An air cylinder is clamped into its machine at each end by this part, which pulls a 6 mm thick bracket against a 40 mm shoulder. From that shoulder the cylinder's M26 x 1.5 nose runs 16 mm outward, threaded from 4.5 mm on and chamfered over its last 1.2 mm; the part should not stand beyond the nose, must turn with an ordinary spanner and stay within 70 mm across, and holds up to 715 N of end load in a dusty hall at -10 to 60 °C; 6,000 are needed a year.

Behind the bracket, 10 mm of nose remain, of which 8.8 mm carry full thread. A 7 mm thickness uses this well: the nut sits from 6 to 13 mm, wholly on thread, with more than four turns engaged.

It is 32 mm across flats, a common spanner size, which leaves 3 mm of wall outside the M26 thread. The corners lie within 37 mm.

Slices of hexagon bar need no milling. Free-cutting steel bores and threads cleanly, and nickel plating protects it. Both faces have 30 degree bevels and a chamfered thread mouth, so the nut can go on either way round.

The part in FreeCAD (millimetres):

```python
"""Mounting nut. z = 0 is the face against the bracket, 6 mm out from the cylinder's shoulder; +z points outward."""

import math
import FreeCAD as App
import Part
from FreeCAD import Vector

EDGE = 0.5  # on diameter: the bevel starts this much inside the flats and its cut ends this much outside the corners
SMALL_EDGE = 0.3
NOSE_D = 26
NUT_AF, NUT_T, NUT_BEVEL = 32, 7, 30


def half_section(*corners):
    """Half of a round piece's section, from (diameter, z) corners."""
    points = [Vector(d / 2, 0, z) for d, z in corners]
    return Part.Face(Part.makePolygon(points + points[:1]))


corners = NUT_AF / math.cos(math.radians(30))
drop = (corners - NUT_AF + 2 * EDGE) / 2 * math.tan(math.radians(NUT_BEVEL))

points = [Vector(corners / 2 * math.cos(math.radians(a)), corners / 2 * math.sin(math.radians(a)), 0) for a in range(0, 360, 60)]
hexagon = Part.Face(Part.makePolygon(points + points[:1])).extrude(Vector(0, 0, NUT_T))
turned = half_section(
    (NOSE_D + 2 * SMALL_EDGE, 0), (NUT_AF - EDGE, 0), (corners + EDGE, drop),
    (corners + EDGE, NUT_T - drop), (NUT_AF - EDGE, NUT_T), (NOSE_D + 2 * SMALL_EDGE, NUT_T),
    (NOSE_D, NUT_T - SMALL_EDGE), (NOSE_D, SMALL_EDGE),
).revolve(Vector(0, 0, 0), Vector(0, 0, 1), 360)
nut = hexagon.common(turned)

result = nut
Part.show(result)
```
